- Lets a hand open the front door of a floor robot from its left side. The door is a hollow plastic moulding, hinged on the right and held by a 60 N magnet near the left edge.
- Datum: the door's flat back face, its left edge and its foot.
- Fixing: two M5 inserts in the back face, 47 mm in from the edge, 195 and 335 mm up. They stray by 1 % of their spacing.
- Behind the shut door, after a gap of 8 mm, stands a tank. Its flank lies 6 mm inside the door's edge at 20 mm back, and 37 mm inside at 100 mm back. Its front corner is rounded to 10 mm.
- The door leans back by 8.3 degrees and turns about an upright axis, 673 mm in from its left edge and 145 mm behind its foot. The widths of door and tank stray by 1 % too.
- Nothing may stand out past the door's edge.
- Pulls of 300 N by careless hands; wet gloves.
- 400 a year.

The gap behind the door is only 8 mm, too little for fingers, but the tank's flank falls away further back. So the pull is an angle: a flat leaf on the door's back and a flange that runs 42 mm rearward, flush with the door's edge. At the flange's rear edge the tank, with its flank set in as below, is about 25 mm away, and still 12 mm with the worst stray, enough to hook fingertips behind it.

With the flank only 6 mm inside the door's edge, the pull does not surely clear the tank. Shut, the flange stands 4 mm outside such a flank, but it swings inward as the door opens, and its rear edge passes the tank's corner with only about 0.6 mm. Between hinge and pull the door strays by 6 mm, and between hinge and left flank the tank by 7 mm, 13 mm in all, so on many robots the pull will strike. The flange can't go further out, past the door's edge. So the tank's designer is asked to start the left flank 18 mm further in: 24 mm inside the door's edge at 20 mm back, and 37 mm at 100 mm back as before. Until the tank is so changed, the pull must not be made. The flange's rear edge then passes the corner with about 18 mm, and with 5 mm at worst. With 15 mm it would clear too, but leave fingertips only 10 mm at worst.

It is 2 mm S235, laser cut, folded once, tumbled and powder coated. Leaf and button heads together take under 5 mm of the gap. The flange is 210 mm high at its root, with bevelled and rounded ends, so that a gloved hand fits and nothing snags.

Because the leaf lies behind the door, a pull presses it against the moulding and draws only lightly on the inserts. That matters more than strength with 300 N on plastic. The holes are 6.5 mm for M5, to take up the inserts' stray.

The part in build123d (millimetres):

```python
"""Door pull, drawn in its place on the robot.

The origin lies on the floor in the robot's middle plane; x points to its left, y to its rear and z up.
The door's left edge is at x = 342. The foot of its back face is at y = -230, z = 445, and from there the face leans rearward by 8.3 degrees.
"""

import math
from build123d import *

BOTTOM = 445
HALF = 342
DOOR_FOOT = (-230, BOTTOM)
DOOR_LEAN = 8.3
DOOR_INSERT_X = 295
ADD, CUT, KEEP = Mode.ADD, Mode.SUBTRACT, Mode.INTERSECT
BACK = (0, 1, 0)
LEFT = (1, 0, 0)
ROOMY = {5: 6.5, 6: 9, 8: 10.5}  # over the inserts of a rotomoulding, whose places stray


def sin(degrees):
    return math.sin(math.radians(degrees))


def cos(degrees):
    return math.cos(math.radians(degrees))


def side(x):
    return Plane.YZ.offset(x)


def seat(point, way):
    """The place of a fastener: its z axis points out of the face that it bears on."""
    return Plane(origin=point, z_dir=way).location


def sunk(seats, depth):
    return [at * Pos(0, 0, -depth) for at in seats]


def blended(corners, radii, closed):
    """Lines and arcs through corners, each rounded to its radius."""
    stops = []
    for k, (corner, r) in enumerate(zip(corners, radii)):
        if not r:
            stops.append([corner])
            continue
        a, b = (corners[k - 1] - corner).normalized(), (corners[(k + 1) % len(corners)] - corner).normalized()
        half = a.get_angle(b) / 2
        stops.append([corner + a * r * cos(half) / sin(half), corner + (a + b).normalized() * (r / sin(half) - r), corner + b * r * cos(half) / sin(half)])
    edges = []
    for k, stop in enumerate(stops):
        if len(stop) == 3:
            edges.append(Edge.make_three_point_arc(*stop))
        following = stops[(k + 1) % len(stops)][0]
        if (closed or k + 1 < len(stops)) and (following - stop[-1]).length > 1e-6:
            edges.append(Edge.make_line(stop[-1], following))
    return edges


def outline(points):
    face = Face(Wire(blended([Vector(*p[:2]) for p in points], [p[2] if len(p) > 2 else 0 for p in points], True)))
    return face if face.normal_at().Z > 0 else -face


def beside(path, gap, closed=False):
    """The corners of a path, moved by gap to its left."""
    corners, out = [Vector(*p[:2]) for p in path], []
    for k, corner in enumerate(corners):
        a = corner - corners[k - 1] if k or closed else corners[1] - corner
        b = corners[(k + 1) % len(corners)] - corner if k + 1 < len(corners) or closed else a
        a, b = (Vector(-v.Y, v.X).normalized() for v in (a, b))
        moved = corner + (a + b) * (gap / (1 + a.dot(b)))
        out.append((moved.X, moved.Y, a.cross(b).Z))
    return out


def folded(path, t, r):
    """The section of a bent sheet: path is one face, the thickness lies to its left, r is the inside radius."""
    far = beside(path, t)
    radii = [(0, 0) if abs(turn) < 1e-9 else (r + t, r) if turn > 0 else (r, r + t) for _, _, turn in far]
    return [(*p, a) for p, (a, _) in zip(path, radii)] + [(u, v, b) for (u, v, _), (_, b) in zip(far, radii)][::-1]


def pad(plane, points, depth, mode=ADD):
    extrude(plane * outline(points), abs(depth), dir=plane.z_dir * math.copysign(1, depth), mode=mode)


def peg(seats, d, z0, z1, mode=ADD):
    with Locations(*sunk(seats, -(z0 + z1) / 2)):
        Cylinder(d / 2, abs(z1 - z0), mode=mode)


def drill(seats, d, depth, above=1):
    peg(seats, d, -depth, above, CUT)


DOOR_PLANE = Plane((0, *DOOR_FOOT), x_dir=LEFT, z_dir=(0, sin(DOOR_LEAN), cos(DOOR_LEAN)))  # its y points back from the door
PULL_SCREWS = [DOOR_PLANE.location * seat((DOOR_INSERT_X, 2, z), BACK) for z in (195, 335)]

with BuildPart() as pull:
    pad(DOOR_PLANE.offset(160), folded([(DOOR_INSERT_X - 10, 0), (HALF, 0), (HALF, 42)], 2, 2), 210)
    pad(Plane(DOOR_PLANE.location * side(250).location), [(-5, 160), (14, 160), (42, 180, 8), (42, 350, 8), (14, 370), (-5, 370)], 100, KEEP)
    drill(PULL_SCREWS, ROOMY[5], 3)

result = pull.part
```
